A curved shield covers the middle of an excavator root rake, between two cross tubes. Each side edge needs a stiffener behind it that also ties the tubes together.

From the upper tube's axis, rake upright:
- Both tubes are 100 mm square with 15 mm corners. The lower one's axis is 112 mm forward and 582 mm below, its top leaning back 26°.
- The shield's back face is in line with both tubes' front faces. It drops straight to 219 mm below the datum, then turns forward 26° in seven equal bends 40 mm apart.
- The upper tube is lowered on afterwards, from above.
- Welds: 8 mm to the tubes, 5 mm to the shield.
- Load: allow 9 kN rearward, acting 775 mm below the datum, as this piece's share of a stump's pull.
- Outdoors, in mud.
- Quantity: 300 a year.

Bending between the tubes sets the depth. Just under the upper tube the moment is 9 kN × 725 mm = 6.5 kNm. A plate 16 mm thick and 95 mm deep takes it at 271 MPa, so S355 will do; the piece does not dig and needs no wear plate.

It is laser cut in one flat profile. The front edge repeats the shield's straight and its seven bends, so the two lie together along the whole seam. The back edge is straight, then one arc.

At 95 mm the rib ends just inside the back of each 100 mm tube. Its ends are cut to the tubes' outlines and follow the rounded corners for 6 mm. The upper seat is open above, so the tube can be lowered onto it.

The part in FreeCAD (millimetres):

```python
"""Shield rib. Backs the shield's edge and is coped to both tubes.

x runs toward the back of the rake and y upward. The upper tube's axis is at x = 0, y = 775.
"""

import math

import FreeCAD as App
import Part
from FreeCAD import Vector

PLATE_T = 16
TUBE, TUBE_R = 100, 15
TOP_TUBE_Z = 775
LOWER_TILT = 26
SHIELD_HEAD, SHIELD_FACET, SHIELD_FOOT = 189, 40, 91
SHIELD_BENDS = 7
SHIELD_BEND = LOWER_TILT / SHIELD_BENDS
SHIELD_LAP = 20                 # on each tube
RIB_DEPTH = 95
COPE_H = 6                      # the rib's ends follow the tubes' corners so far


def way(angle):
    return Vector(math.cos(math.radians(angle)), math.sin(math.radians(angle)), 0)


shield_line = [Vector(-TUBE / 2, TOP_TUBE_Z - TUBE / 2 + SHIELD_LAP, 0)]
for i, length in enumerate([SHIELD_HEAD, *[SHIELD_FACET] * (SHIELD_BENDS - 1), SHIELD_FOOT]):
    shield_line.append(shield_line[-1] + way(-90 - i * SHIELD_BEND) * length)
lower_back, lower_up = way(-LOWER_TILT), way(90 - LOWER_TILT)
lower_axis = shield_line[-1] + lower_back * (TUBE / 2) - lower_up * (TUBE / 2 - SHIELD_LAP)
rib_line = [shield_line[0] - Vector(0, SHIELD_LAP - COPE_H, 0), *shield_line[1:-1],
            shield_line[-1] + lower_up * (SHIELD_LAP - COPE_H)]

depth = Vector(RIB_DEPTH, 0, 0)
back_foot = rib_line[-1] + lower_back * RIB_DEPTH

# The back runs straight down from the head, then in a tangent arc to the foot
back_bend = rib_line[1] + depth
chord = back_foot - back_bend
back_r = chord.dot(chord) / (2 * abs(chord.x))
centre = back_bend - Vector(back_r, 0, 0)
arc_middle = centre + (back_bend + chord * 0.5 - centre).normalize() * back_r

outline = Part.makePolygon([back_foot, *reversed(rib_line), rib_line[0] + depth, back_bend])
back_arc = Part.Arc(back_bend, arc_middle, back_foot).toShape()
rib = Part.Face(Part.Wire(outline.Edges + [back_arc])).extrude(Vector(0, 0, PLATE_T))

tube = Part.makeBox(TUBE, TUBE, 3 * PLATE_T, Vector(-TUBE / 2, -TUBE / 2, -1.5 * PLATE_T))
tube = tube.makeFillet(
    TUBE_R, [e for e in tube.Edges if abs(e.tangentAt(e.FirstParameter).z) > 0.9]
)
top_tube = tube.translated(Vector(0, TOP_TUBE_Z, 0))
lower_tube = tube.rotated(Vector(0, 0, 0), Vector(0, 0, 1), -LOWER_TILT).translated(lower_axis)

result = rib.cut(top_tube).cut(lower_tube)
Part.show(result)
```
